- Closes the top and most of the rear of a power module's case, 185 x 73.5 x 40 mm. x from front, y from centre, z from underside (mm).
- Base: upper walls have outer faces at y ±35.85, with lower walls flush to the case below z 27.8. Bayonet slots hold at x 22 and 165, after 5 mm of forward slide; closed part z 32–33.7. M3 threads at x 177, z 34.2. Stops at x 184.1, z 14.1–14.9, y ±33.4 to ±36.
- Front panel: M3 thread under the top at (6.7, -19).
- Backplane connector: keep the rear open below z 12.
- Rear must pass 6 l/s of air but no 5 mm rod.
- Three labels, 86, 12.5 and 6.5 long and up to 60 wide, must not rub on the bay's roof.
- 100,000 a year.

Air and closing decide this piece. The rear wall is bent down from the top and punched with 4 mm squares at 5.25 mm, 13 across and four high. A fifth row runs round the upper bend. Together they open about 10 cm², so 6 l/s passes at roughly 6 m/s. The wall ends at z 12.4, where a 5 mm flange turned inward stiffens its free edge.

At this volume a progressive die makes it from 0.8 mm galvanised DX51D. Skirts reach down to z 30 outside the base. Four hooks, 4 mm wide and 2.2 mm long, are lanced from them and slide into the base's slots, so three countersunk screws are enough.

The labels share one recess, 0.4 mm deep with sides at 45°, which a die can press without tearing the sheet. Corner reliefs separate the rear bend from the side bends.

CAD program (FreeCAD, mm):

```python
"""Cover."""

import FreeCAD as App
import Part
from FreeCAD import Vector

LENGTH, WIDTH, HEIGHT = 185, 73.5, 40  # CRPS bay
T = 0.8
R = 0.8
SIDE = WIDTH / 2
WALL = SIDE - T / 2
SKIRT_Z = 30
END_HALF, CORNER = 34.75, 2  # half width of the rear flanges; relief at their corners
GRILLE_Z = 12.4
GRILLE_FOOT = 5
HOOK_XS = (22, 165)
HOOK_Z = 33
HOOK_W = 4
HOOK_L = 2.2
VENT, VENT_PITCH, VENT_COLUMNS, VENT_REACH = 4, 5.25, 13, 2.7
VENT_ROWS, VENT_Z = 4, 25
RECESS_X, RECESS_L, RECESS_W, RECESS_R, RECESS_H = 127.25, 106.5, 61, 2.5, 0.4
SINK_D = 5.6
SINK_HOLE = 4.4
TOP_SCREW = (6.7, -19)
REAR_SCREW = (177, 34.2)
VENT_FOOT = VENT_Z + (VENT_ROWS + 1) / 2 * VENT_PITCH - VENT / 2

X, Y, Z = Vector(1, 0, 0), Vector(0, 1, 0), Vector(0, 0, 1)


def edges_along(shape, axis):
    """The straight edges of a box that run along an axis."""
    return [e for e in shape.Edges if abs(e.tangentAt(e.FirstParameter).dot(axis)) > 0.9]


def block(origin, length, width, height, along, side, r):
    """A block standing on its origin, centred in y, with the given edges rounded."""
    box = Part.makeBox(length, width, height, Vector(*origin) - Y * (width / 2))
    middle = box.CenterOfMass
    bends = [e for e in edges_along(box, along) if (e.CenterOfMass - middle).dot(side) > 0.01]
    return box.makeFillet(r, bends)


# top and side walls
cover = block((0, 0, SKIRT_Z), LENGTH, WIDTH, HEIGHT - SKIRT_Z, X, Z, R + T).cut(
    block((0, 0, SKIRT_Z), LENGTH, WIDTH - 2 * T, HEIGHT - SKIRT_Z - T, X, Z, R)
)
cover = cover.cut(
    Part.makeBox(2 * CORNER, WIDTH, 2 * CORNER, Vector(LENGTH - CORNER, -SIDE, HEIGHT - CORNER))
)

# rear grille
grille_x = LENGTH - GRILLE_FOOT
grille = block((grille_x, 0, GRILLE_Z), GRILLE_FOOT, 2 * END_HALF, HEIGHT - GRILLE_Z, Y, X, R + T).cut(
    block((grille_x, 0, GRILLE_Z + T), GRILLE_FOOT - T, 2 * END_HALF, HEIGHT - GRILLE_Z - 2 * T, Y, X, R)
)
cover = cover.fuse(grille).removeSplitter()

# the top row of vents runs round the bend
vent_ys = [(i - (VENT_COLUMNS - 1) / 2) * VENT_PITCH for i in range(VENT_COLUMNS)]
vent_zs = [VENT_Z + (i - (VENT_ROWS - 1) / 2) * VENT_PITCH for i in range(VENT_ROWS)]
slot_x = LENGTH - VENT_REACH + VENT / 2
slot = Part.makeCylinder(VENT / 2, HEIGHT - VENT_FOOT, Vector(slot_x, 0, VENT_FOOT)).fuse(
    Part.makeBox(VENT, VENT, HEIGHT - VENT_FOOT, Vector(slot_x, -VENT / 2, VENT_FOOT))
)
top_vents = [slot.translated(Vector(0, y, 0)) for y in vent_ys]
vent = Part.makeBox(T, VENT, VENT, Vector(LENGTH - T, -VENT / 2, -VENT / 2))
vent = vent.makeFillet(T / 2, edges_along(vent, X))
vents = [vent.translated(Vector(0, y, z)) for y in vent_ys for z in vent_zs]
cover = cover.cut(top_vents).cut(vents)

# label recess
recess_l, recess_w = RECESS_L + 2 * RECESS_H, RECESS_W + 2 * RECESS_H
recess = Part.makeBox(
    recess_l, recess_w, T, Vector(RECESS_X - recess_l / 2, -recess_w / 2, HEIGHT - RECESS_H)
)
recess = recess.makeFillet(RECESS_R + RECESS_H, edges_along(recess, Z))
floor_edges = [e for e in recess.Edges if e.CenterOfMass.z < HEIGHT - RECESS_H + 0.01]
recess = recess.makeChamfer(RECESS_H, floor_edges)
cover = cover.fuse(recess.translated(Vector(0, 0, -T))).cut(recess)

# tabs cut from the side walls and turned inward
slits = []
hooks = []
for x in HOOK_XS:
    for side in (-1, 1):
        slit_y = side * WALL
        hook_y = side * (WALL - HOOK_L / 2)
        slits.append(Part.makeBox(HOOK_W, T, HOOK_L, Vector(x - HOOK_W / 2, slit_y - T / 2, HOOK_Z)))
        hooks.append(
            Part.makeBox(HOOK_W, HOOK_L, T, Vector(x - HOOK_W / 2, hook_y - HOOK_L / 2, HOOK_Z - T / 2))
        )
cover = cover.cut(slits).multiFuse(hooks)

# countersunk screw holes
for origin, inward in (
    (Vector(*TOP_SCREW, HEIGHT), -Z),
    (Vector(REAR_SCREW[0], -SIDE, REAR_SCREW[1]), Y),
    (Vector(REAR_SCREW[0], SIDE, REAR_SCREW[1]), -Y),
):
    hole = Part.makeCylinder(SINK_HOLE / 2, T, origin, inward)
    sink = Part.makeCone(SINK_D / 2, 0, SINK_D / 2, origin, inward)
    cover = cover.cut(hole.fuse(sink))

result = cover.removeSplitter()
Part.show(result)
```
